To give a toy robot its character, this plate covers the middle of the body's front, and a child presses it on near the end and may pull it off for another build. The front cover is 49 mm wide and offers two round sockets, 3 mm across and 4 mm deep, 18 mm apart on a level line; from the midpoint between them the cover reaches 13 mm up and 16.5 mm down, sloping back from 8 mm down. It carries no working load, only knocks and fingers, and 100,000 are needed a year.

Since nothing loads it, the plate can be a light shell. It is 38.6 mm wide, 19.5 mm high and 6 mm deep at the grille, with side walls of about 1.2 mm and a 1.3 mm front. A solid block of this depth would sink and cool slowly.

Two 3 mm pegs, 4 mm long, fit the cover's sockets, and two of them also keep the plate level. Each stands on a post that runs back to the front wall, so a pull on the plate goes straight into the peg. Solid posts of 3.6 mm would be nearly three times as thick as the 1.3 mm front, and each would leave a sink mark in the face beside the grille. So each post is only 3.15 mm across where it meets the front, and each peg and its post are cored from the peg's tip, 8.2 mm deep. The hole narrows from 1.7 mm at the tip to 1.5 mm, so that its core pin draws out. That leaves the post a 0.8 mm wall at the front, about 60% of the front's own thickness, as is usual behind a face that shows. The peg keeps a wall of about 0.7 mm where the socket grips it, and 0.35 mm at the end of its tapered tip.

The character comes from the tool at no extra cost: sloping flanks, two wings, a grille raised 0.5 mm with three slots, and two shallow lamp fields. All of it faces forward, so the ABS moulding leaves a plain two-part tool. The rim's 0.8 mm land gives the gate a place under one wing.

The model, in CadQuery:

```python
"""Chest plate."""

import cadquery as cq

WALL = 1.2
RIB_DRAFT = 0.6
LEAD_IN = 0.3
PEG_D, PEG_L = 3.0, 4.0  # the kit's building peg
SEAT = 2.9  # the length of a peg that has no draft
CHEST_T = 5.5
CHEST_LAND = 0.8
CHEST_BACK = [(9, 7.2), (11, 10.3), (19.3, 10.3), (17.8, -7.4), (16.2, -9.2), (6, -9.2), (3.4, -6.8)]
CHEST_FRONT = [(9.6, 6), (10.6, 6.7), (18, 6.7), (16.9, -5.3), (15.8, -6.3), (5.8, -6.3), (3.9, -5.3)]
GRILLE, GRILLE_T = [(9.4, 5.7), (9.9, 3.2), (6, -3.4)], 0.5
SLATS, SLAT_W = [(16, 3.9), (13, 1.4), (10, -1.1)], 1.1  # length, height
CHEST_LAMP = [(13.2, 3.3), (8.4, -4.9), (15.6, -4.9), (16.5, 3.3)]
CHEST_PEGS = [(-9, 0), (9, 0)]
CHEST_CORE_D = 1.7  # at the pegs' tips; the holes keep the face from sinking over the posts


def winding(points):
    return 1 if sum(a[0] * b[1] - a[1] * b[0] for a, b in zip(points, points[1:] + points[:1])) > 0 else -1


def symmetric(half):
    return half + [(-x, y) for x, y in reversed(half)]


def inset(points, by):
    """The polygon with every edge moved inward."""
    corners = [cq.Vector(*p) for p in points]
    up = cq.Vector(0, 0, winding(points))
    normals = [up.cross(b - a).normalized() for a, b in zip(corners, corners[1:] + corners[:1])]
    moved = [p + (n + m) * (by / (1 + n.dot(m))) for p, n, m in zip(corners, normals[-1:] + normals, normals)]
    return [(p.x, p.y) for p in moved]


back, front = symmetric(CHEST_BACK), symmetric(CHEST_FRONT)
ceiling = CHEST_T - WALL - 0.1
under = [(u + (p - u) * ceiling / CHEST_T, v + (q - v) * ceiling / CHEST_T) for (u, v), (p, q) in zip(back, front)]

plate = (
    cq.Workplane("XY")
    .polyline(back).close()
    .workplane(offset=CHEST_LAND)
    .polyline(inset(back, 0.02)).close()
    .workplane(offset=CHEST_T - CHEST_LAND)
    .polyline(front).close()
    .loft(ruled=True)
)
cavity = (
    cq.Workplane("XY")
    .polyline(inset(back, WALL)).close()
    .workplane(offset=ceiling)
    .polyline(inset(under, WALL)).close()
    .loft(ruled=True)
)
plate = plate.cut(cavity)

grille = (
    cq.Workplane("XY", origin=(0, 0, CHEST_T))
    .polyline(symmetric(GRILLE)).close()
    .extrude(GRILLE_T, taper=25)
)
plate = plate.union(grille)
for length, h in SLATS:
    slat = (
        cq.Workplane("XY", origin=(0, h, CHEST_T + GRILLE_T))
        .rect(length, SLAT_W)
        .extrude(-(GRILLE_T + 0.2), taper=15)
    )
    plate = plate.cut(slat)

lamp = cq.Workplane("XY", origin=(0, 0, CHEST_T)).polyline(CHEST_LAMP).close().extrude(-0.3, taper=15)
plate = plate.cut(lamp).cut(lamp.mirror("YZ"))

for x, y in CHEST_PEGS:
    post = (
        cq.Workplane("XY", origin=(x, y, ceiling))
        .circle((PEG_D + 0.15) / 2)
        .extrude(-ceiling, taper=RIB_DRAFT)
    )
    peg = (
        cq.Workplane("XZ", origin=(x, y, 0))
        .polyline([(0, 0), (PEG_D / 2, 0), (PEG_D / 2, -SEAT), (PEG_D / 2 - LEAD_IN, -PEG_L), (0, -PEG_L)])
        .close()
        .revolve(360, (0, 0), (0, 1))
    )
    core = (
        cq.Workplane("XY", origin=(x, y, -PEG_L))
        .circle(CHEST_CORE_D / 2)
        .extrude(PEG_L + ceiling, taper=RIB_DRAFT)
    )
    plate = plate.union(post).union(peg).cut(core)

result = plate
```
